We need the inlet side of a suction fan for a window robot. It leads air from the robot's base into the impeller and lets it out all round into the body.

Heights are from the top of the base's inlet wall, a ring bored about 64.5 mm; radii are from the fan's axis. Three posts stand at radius 46, at 0, 144 and 216 degrees, with their tops at +1.3. Screws of 2.9 mm come down into them through the fan's lid, whose underside is at +13.8. The lid has a locating ring, 72.1 mm outside and 1.2 mm deep. The impeller is 68 mm across, from +4.0 to +13.0, and turns at 20,000 rpm, anticlockwise seen from the lid. Its front has a 30.8 mm eye.

The fan makes 3,000 Pa, in damp air. Leakage back from rim to eye should be small. A foam ring will seal the gap on the inlet wall. 50,000 a year.

The gaps to a fast rotor must stay the same in damp air. Glass-filled PBT is stiff and takes up little water, and injection moulding forms plate, lip and vanes in one.

The base is a 1.8 mm plate, 83 mm across, with three arms to the posts. A short ring under it drops into the inlet wall with about 0.35 mm of play all round, and guides the fan onto its posts; the screws, with 0.2 mm round them in their holes, then settle its centre. The plate lies 1.3 mm above the wall, which is the room for the squeezed foam.

The 27 mm eye has a flared mouth and a lip, 29.6 mm outside, that reaches 1 mm into the impeller's eye. The air that would leak back has to pass the 0.6 mm gap between them.

Twelve curved vanes stand round the impeller, 2.1 mm from its rim, and slow the swirling air so that part of its speed becomes pressure. Their inner ends also take the lid's locating ring, which lines the rotor up with the eye. Three hollow posts rise to the lid and carry the screws' clamping force.

CAD program (FreeCAD, mm):

```python
"""Fan casing."""

import math
import FreeCAD as App
import Part
from FreeCAD import Vector

DRAFT, FINE_DRAFT = 1, 0.6
THIN = 1.8
CLEAR = 3.3
BOSS = 6
INLET_D, INLET_Z = 64.4, 16.2  # wall round the fan's inlet
CASING_Z, CASING_D, EYE_D = 17.5, 83, 27
VANES, VANE_IN = 12, 36.8
FAN_POST_R, FAN_POST_ANGLES = 46, (0, 144, 216)
SHROUD_Z = 20.2
BRACKET_Z = 30

ORIGIN, UP = Vector(0, 0, 0), Vector(0, 0, 1)


def pull(section, width, z0, z1, draft=DRAFT):
    """Lofts a level section up from z0 to z1, thinning by the draft as it goes."""
    narrow = width - 2 * (z1 - z0) * math.tan(math.radians(draft))
    return Part.makeLoft([section(width, z0), section(narrow, z1)], True, True)


def rounds(places, d, z0, z1, draft=0):
    """Round bosses that are d across at z0 and grow toward z1 by the draft, or shrink if it is negative."""
    r0, r1, high = d / 2, d / 2 + abs(z1 - z0) * math.tan(math.radians(draft)), abs(z1 - z0)
    low_r, high_r = (r0, r1) if z0 < z1 else (r1, r0)
    return [Part.makeCone(low_r, high_r, high, Vector(x, y, min(z0, z1))) for x, y in places]


def turned(points):
    """Revolves a half section of (radius, z) about the upright through the origin."""
    corners = [Vector(r, 0, z) for r, z in points]
    section = Part.Face(Part.makePolygon(corners + corners[:1]))
    return section.revolve(ORIGIN, UP, 360)


def polar(r, degrees):
    return r * math.cos(math.radians(degrees)), r * math.sin(math.radians(degrees))


FAN_POSTS = [polar(FAN_POST_R, a) for a in FAN_POST_ANGLES]
CENTRE = [(0, 0)]


def lug(width, z):
    """The outline of a round-ended lug that reaches out along x to a fan post."""
    r, x0, x1 = width / 2, FAN_POST_R - 8, FAN_POST_R
    a, b = Vector(x0, -r, z), Vector(x1, -r, z)
    c, d = Vector(x1, r, z), Vector(x0, r, z)
    return Part.Wire([
        Part.LineSegment(a, b).toShape(),
        Part.Arc(b, Vector(x1 + r, 0, z), c).toShape(),
        Part.LineSegment(c, d).toShape(),
        Part.LineSegment(d, a).toShape(),
    ])


def blade(r0, r1, sweep_back, thick, z):
    """The outline of a curved vane from r0 to r1, swept back by so many degrees."""
    start = Vector(*polar(r0, 0), z)
    middle = Vector(*polar((r0 + r1) / 2, -0.6 * sweep_back), z)
    end = Vector(*polar(r1, -sweep_back), z)
    centre = Part.Circle(start, middle, end).Center
    half = thick / 2
    u0, um, u1 = [(p - centre).normalize() * half for p in (start, middle, end)]
    # half a thickness beyond each end, along the arc
    tip0 = start - UP.cross(u0)
    tip1 = end + UP.cross(u1)
    return Part.Wire([
        Part.Arc(start + u0, middle + um, end + u1).toShape(),
        Part.Arc(end + u1, tip1, end - u1).toShape(),
        Part.Arc(end - u1, middle - um, start - u0).toShape(),
        Part.Arc(start - u0, tip0, start + u0).toShape(),
    ])


def make_fan_casing():
    """Inlet plate with a ring of diffuser vanes; the air leaves between them into the shell.
    The top of the base's inlet wall, from which the brief measures heights, is at z = 16.2."""
    top = CASING_Z + THIN

    plate = rounds(CENTRE, CASING_D, CASING_Z, top, -DRAFT)[0]
    arm = pull(lug, BOSS + 1.4, CASING_Z, top)
    plate = plate.fuse([arm.rotated(ORIGIN, UP, a) for a in FAN_POST_ANGLES]).removeSplitter()

    inlet = turned([(INLET_D / 2 - 1.7, CASING_Z), (INLET_D / 2 - 1.6, INLET_Z - 1.2), (INLET_D / 2 - 0.4, INLET_Z - 1.2), (INLET_D / 2 - 0.1, CASING_Z)])
    shroud = rounds(CENTRE, EYE_D + 2.6, SHROUD_Z + 1, top, DRAFT)
    eye = turned([(0, CASING_Z), (EYE_D / 2 + 1.2, CASING_Z), (EYE_D / 2 + 0.05, CASING_Z + 1.2), (EYE_D / 2, SHROUD_Z + 1), (0, SHROUD_Z + 1)])
    casing = plate.fuse([inlet] + shroud).cut(eye)

    vane = pull(lambda thick, z: blade(VANE_IN, CASING_D / 2 - 1.1, -17, thick, z), 1.4, top, BRACKET_Z, FINE_DRAFT)
    vanes = [vane.rotated(ORIGIN, UP, 6 + i * 360 / VANES) for i in range(VANES)]
    posts = rounds(FAN_POSTS, BOSS + 0.6, BRACKET_Z, top, FINE_DRAFT)
    holes = rounds(FAN_POSTS, CLEAR, CASING_Z, BRACKET_Z, FINE_DRAFT)
    return casing.fuse(vanes + posts).cut(holes).removeSplitter()


result = make_fan_casing()
Part.show(result)
```
